This part carries a robot's turning column on its pedestal. Heights are from its underside, on the turning axis; x forward.

- Pedestal: 350 × 280 mm, M16 threads on 290 × 220, 8 mm dowels at (−150, 60) and (150, −60), a 152 mm hole.
- Reducer output, fixed here: face at 19 mm, 150 mm pilot, eight M12 on a 116 mm circle from 11.25°, 8 mm dowel at 168.75° on that circle. Its case turns above 29 mm, 184 mm across, widening to 220 above 61 mm; under that flange M8 heads on a 202 mm circle turn with it, down to 53 mm.
- From below: a cable sleeve with a 52 mm spigot and four M5 on 64 mm; an M12 grease drain at 58 mm radius, −101.25°. O-rings of 75 × 2.5 and 15 × 2.5 mm seal the reducer's output face round the sleeve's bore and round the drain.
- The column's underside turns at 79 mm.
- Stop: a 33 mm buffer, from 41 mm up, on a pin that ends at 39 mm, circles at 160 mm radius, starting straight behind. Stop it at ±170.5° against 27 kN.
- A 6 mm gauge pin drops in at (125, 0).
- Tilt 2,850 N m, torque 2,000 N m; 400 a year.

Flange, hub and stop in one piece suit a sand casting, and ductile iron takes the blow of the stop better than grey iron. It is milled from both sides.

The reducer sits in a bore 190 mm wide, which leaves 3 mm round the turning case, and centres in a 150 mm seat 6 mm deep. The dowel enters a radial slot, so it sets only the angle and doesn't fight the pilot.

The floor is 29 mm thick because a boss, 146 mm across, reaches 10 mm down into the pedestal's hole. That gives the sleeve a long seat and sinks the M12 heads.

The stop lug is 20 mm wide. With half the buffer that makes 26.5 mm at 160 mm radius, or 9.5° short of a half turn. Bending at its foot is about 125 MPa if its whole 46 mm length works, and more where the pin strikes. A taller block on its inner side has the gauge hole.

Underneath, a relief slot 5 mm high runs along the middle of each long edge.

The part in CadQuery (millimetres):

```python
"""Base. Its underside on the pedestal, from which the brief measures, is at z = 430 here; the boss reaches below it."""

import math
import cadquery as cq


def polar(radius, angle):
    return radius * math.cos(math.radians(angle)), radius * math.sin(math.radians(angle))


def ring(diameter, count, start=0):
    return [polar(diameter / 2, start + 360 * k / count) for k in range(count)]


def corners(length, width, x=0, y=0):
    return [(x + i * length / 2, y + j * width / 2) for i, j in ((1, 1), (-1, 1), (-1, -1), (1, -1))]


STOCK = 3  # machining stock on castings
LEAD = 0.8
PIN_SLOT = (0.05, 2)  # what the slot for the dowel of a main reducer is wider than the dowel, and the length of its flanks
FACE_RECESS = 2
ZERO_PIN = 6  # diameter of the gauge pin that sets the turning column's zero
DRAFT = 1.5


def level(z):
    return cq.Workplane("XY", origin=(0, 0, z))


def turned(profile):
    """Revolves (radius, z) points about the Z axis."""
    return cq.Workplane("XZ").polyline(profile).close().revolve()


def prism(length, width, x, radius, low, high):
    """A drafted block with rounded corners."""
    outline = cq.Sketch().rect(length, width).vertices().fillet(radius)
    return cq.Workplane("XY", origin=(x, 0, low)).placeSketch(outline).extrude(high - low, taper=DRAFT)


NECK, OUTPUT = 184, (150, 60)  # J1 reducer: diameter of its neck; diameter and height of its output
COLUMN_TOP = 408
TOP = (350, 280)
TOP_THICK = 22
BASE_Z = COLUMN_TOP + TOP_THICK
BASE_FLANGE, BASE_HUB, BASE_BOSS = 22, (234, 479), (146, 10)  # thickness; diameter and top of the hub; diameter and depth of the boss below
BASE_RELIEF = (244, 19, 5)  # slots between the corner feet: length, width, height
STOP_LUG = (46, 20, 146)
STOP_PLINTH = (64, 64, 142)
LUG_ROOT = (23, 36, 125)
PLINTH_TOP, STOP_TOP, LUG_TOP = 466, 480, 503  # the pin passes over the plinth, and meets the lug near its tip
J1_ZERO_SPOT = (125, 0)  # with the turning column at zero, the gauge pin drops through its floor into the tall block beside the lug
TURRET_Z = 509
CARRIER_Z = TURRET_Z - OUTPUT[1]
BOSS_Z = BASE_Z - BASE_BOSS[1]
SLEEVE_PILOT = 52
J1_RECESS, DRAIN_RECESS = 80, 20  # for the O-rings under the J1 output
DOWEL, DOWEL_SPOTS = (8, 30), [(-150, 60), (150, -60)]
PIN_ANGLE, PIN = -191.25, (8, 20)  # the dowel that clocks the J1 output: diameter, length
DRAIN_SPOT = polar(58, -101.25)

low, top = BASE_Z - STOCK, BASE_Z + BASE_FLANGE
lean = math.tan(math.radians(2 * DRAFT))

# flange and hub
hub_radius = BASE_HUB[0] / 2
hub = turned([(0, top), (hub_radius, top), (hub_radius - lean * (BASE_HUB[1] - top), BASE_HUB[1]), (0, BASE_HUB[1])])
base = (
    prism(*TOP, 0, 14, low, top)
    .union(hub)
    .edges("%CIRCLE")
    .filter(lambda e: e.radius() > BASE_HUB[0] / 4)
    .fillet(4)
)

# stop lug on its plinth, and the tall block beside it
lug_length, lug_width, lug_x = STOP_LUG
stop = (
    prism(*STOP_PLINTH, 6, top, PLINTH_TOP)
    .union(prism(*STOP_LUG, 4, PLINTH_TOP, STOP_TOP))
    .edges(
        cq.selectors.BoxSelector(
            (lug_x - lug_length / 2 - 1, -lug_width / 2 - 1, PLINTH_TOP - 0.1),
            (lug_x + lug_length / 2 + 1, lug_width / 2 + 1, PLINTH_TOP + 0.1),
            boundingbox=True,
        )
    )
    .fillet(4)
)
base = base.union(stop).union(prism(*LUG_ROOT, 4, top, LUG_TOP))

# the feet are faced round the boss
base = base.cut(level(low).rect(TOP[0] + 10, TOP[1] + 10).extrude(STOCK))
base = base.union(level(BOSS_Z).circle(BASE_BOSS[0] / 2).extrude(BASE_BOSS[1]))
length, width, height = BASE_RELIEF
base = base.cut(level(BASE_Z).rarray(1, TOP[1], 1, 2).rect(length, 2 * width).extrude(height).edges("|Z").fillet(12))

# stepped bore for the reducer, and the sleeve's seat from below
mouth, seat, pilot = NECK / 2 + 3, OUTPUT[0] / 2, SLEEVE_PILOT / 2
base = base.cut(
    turned([
        (0, BASE_HUB[1]),
        (mouth, BASE_HUB[1]),
        (mouth, CARRIER_Z + 6),
        (seat + LEAD, CARRIER_Z + 6),
        (seat, CARRIER_Z + 6 - LEAD),
        (seat, CARRIER_Z),
        (J1_RECESS / 2, CARRIER_Z),
        (J1_RECESS / 2, CARRIER_Z - FACE_RECESS),
        (0, CARRIER_Z - FACE_RECESS),
    ])
)
base = base.cut(
    turned([(0, BOSS_Z), (pilot + LEAD, BOSS_Z), (pilot, BOSS_Z + LEAD), (pilot, CARRIER_Z), (0, CARRIER_Z)])
)

# M16 bolts with spotfaces, and dowels, to the pedestal
base = (
    base.copyWorkplane(level(top))
    .pushPoints(corners(290, 220))
    .cboreHole(17.5, 30, 2)
    .pushPoints(DOWEL_SPOTS)
    .hole(DOWEL[0])
)

# from below: M12 bolts to the J1 output, and M5 threads for the sleeve
underside = cq.Workplane(cq.Plane((0, 0, BOSS_Z), (1, 0, 0), (0, 0, -1)))
base = (
    base.copyWorkplane(underside)
    .pushPoints(ring(116, 8, -11.25))
    .cboreHole(13.5, 20, CARRIER_Z - BOSS_Z - 16)
    .pushPoints(ring(64, 4, 45))
    .hole(4.2, 14.4)
    .pushPoints(ring(64, 4, 45))
    .hole(5, 12)
)

# drain, and a slot that points to the axis, so that the pilot alone centres and the dowel only clocks
play, flank = PIN_SLOT
base = (
    base.copyWorkplane(level(CARRIER_Z))
    .pushPoints([DRAIN_SPOT])
    .cboreHole(12, DRAIN_RECESS, FACE_RECESS)
)
base = base.cut(
    level(CARRIER_Z)
    .pushPoints([polar(58, PIN_ANGLE)])
    .slot2D(flank + PIN[0] + play, PIN[0] + play, PIN_ANGLE)
    .extrude(-(PIN[1] / 2 + 2))
)

# gauge pin's hole
base = base.copyWorkplane(level(LUG_TOP)).pushPoints([J1_ZERO_SPOT]).hole(ZERO_PIN, 12)

result = base
```
